Two of these make a ring round the moving hose of a robot arm. Two rings keep the hose from rubbing on the arm; a third is the collar on which a return spring pushes.

- Datum: the hose's axis and the ring's middle.
- Hose: corrugated, 49 mm across, with grooves that reach in past 47 mm.
- Spring: wire 3.8 mm thick, 64 mm across outside; it presses on one end of the ring with up to 148 N.
- The ring must stay in its place on the hose, and slide over painted metal without catching.
- It has to close round a hose that is already fitted, with hand tools.
- Coolant mist, chips, constant rubbing.
- 9,000 halves a year, six to a robot.

One shape for both jobs and for both halves means a single mould for all 9,000. Each half has a screw hole on one side and a pilot hole on the other, so two equal halves, turned to face each other, take a 2.9 mm tapping screw from each side.

PA6 slides well and wears slowly. The outside is a barrel, 74 mm across in the middle and 60 at the ends, so it rides over edges. Inside it is hollow, with a 2.5 mm shell. The end walls have a 47 mm bore and sit in the hose's grooves, which holds the ring against the spring.

The weak point is the spring's seat. Its wire starts at 56.4 mm across and the ring's end face stops at 60, so only the inner 1.8 mm of the wire is backed, and that only while the spring is centred. On the 49 mm hose it has 3.7 mm of play to each side, so on one side the wire can slip off the end face altogether and wedge on the barrel. An end face wide enough to back it there would take away the barrel's slope, which the wear rings need. So the spring's designer is asked for a zinc-plated steel washer with a 50 mm bore, 72 mm across and 2 mm thick, which is threaded on the hose with the spring and lies between spring and ring. With the spring right over to one side, the middle of its wire is 30.1 + 3.7 = 33.8 mm from the hose's axis, and the washer still reaches 36 - 0.5 = 35.5 mm. Without the washer the ring must not be used as the collar. The seat is still to be tested under the full 148 N.

The part in build123d (millimetres):

```python
"""Ring half."""

from functools import cache
from types import SimpleNamespace as Sizes
from build123d import *

HOSE_GRIP = 47
RING = Sizes(d=74, wide=32, end=60, pitch=61)
UP = (0, 0, 1)


def face_at(x, y, z, way):
    """The plane of a face that looks along way."""
    return Plane((x, y, z), x_dir=(0, 1, 0) if way[0] else (1, 0, 0), z_dir=way)


def outline(points, plane=Plane.XY):
    """A sketch through points (u, v) or (u, v, corner radius)."""
    flat = [p[:2] for p in points]
    if sum(a[0] * b[1] - a[1] * b[0] for a, b in zip(flat, flat[1:] + flat[:1])) < 0:
        flat.reverse()
    with BuildSketch(plane) as sketch:
        Polygon(*flat, align=None)
        for u, v, radius in (p for p in points if len(p) > 2):
            fillet(sketch.vertices().sort_by_distance((u, v, 0))[0], radius)
    return sketch.sketch


def turned(points, plane=Plane.XY, mode=Mode.ADD):
    """Revolves a profile of (radius, height) or (radius, height, corner radius) about the plane's normal."""
    revolve(outline(points, Plane(plane.origin, plane.x_dir, -plane.y_dir)), Axis(plane.origin, plane.z_dir), mode=mode)


def sleeve(inner, outer, z0, z1, plane=Plane.XY, mode=Mode.ADD):
    turned([(inner / 2, z0), (outer / 2, z0), (outer / 2, z1), (inner / 2, z1)], plane, mode)


def post(spot, d0, d1, z0, z1, mode=Mode.ADD):
    turned([(0, z0), (d0 / 2, z0), (d1 / 2, z1), (0, z1)], face_at(*spot, 0, UP), mode)


RING_SPOTS = [(0, side * RING.pitch / 2) for side in (1, -1)]


def barrel(inset):
    x = RING.wide / 2 - inset
    with BuildSketch() as sketch:
        with BuildLine():
            ThreePointArc((-x + 0.5, RING.end / 2 - 0.4 * inset), (0, RING.d / 2 - inset), (x - 0.5, RING.end / 2 - 0.4 * inset))
            Polyline((x - 0.5, RING.end / 2 - 0.4 * inset), (x + 1, 0), (-x - 1, 0), (-x + 0.5, RING.end / 2 - 0.4 * inset))
        make_face()
    revolve(sketch.sketch, Axis.X, 180)


@cache
def ring_half_room():
    with BuildPart() as room:
        barrel(2.5)
        post(RING_SPOTS[0], 10, 11, 0, 26, Mode.SUBTRACT)
        post(RING_SPOTS[1], 8.5, 9, 0, 26, Mode.SUBTRACT)
        post(RING_SPOTS[1], 2.4, 2.2, 0, 11)
        sleeve(0, HOSE_GRIP, -RING.wide / 2 - 2, RING.wide / 2 + 2, Plane.YZ)
    return room.part


@cache
def make_ring_half():
    """Two of these close on the hose, as a wear ring or, behind a steel washer, as the spring's collar."""
    with BuildPart() as half:
        barrel(0)
        add(ring_half_room(), mode=Mode.SUBTRACT)
        post(RING_SPOTS[0], 6, 7, 3, 30, Mode.SUBTRACT)
        post(RING_SPOTS[0], 3.2, 3.3, 0, 3, Mode.SUBTRACT)
        post(RING_SPOTS[1], 5, 5.6, 11, 30, Mode.SUBTRACT)
    return half.part


result = make_ring_half()
```
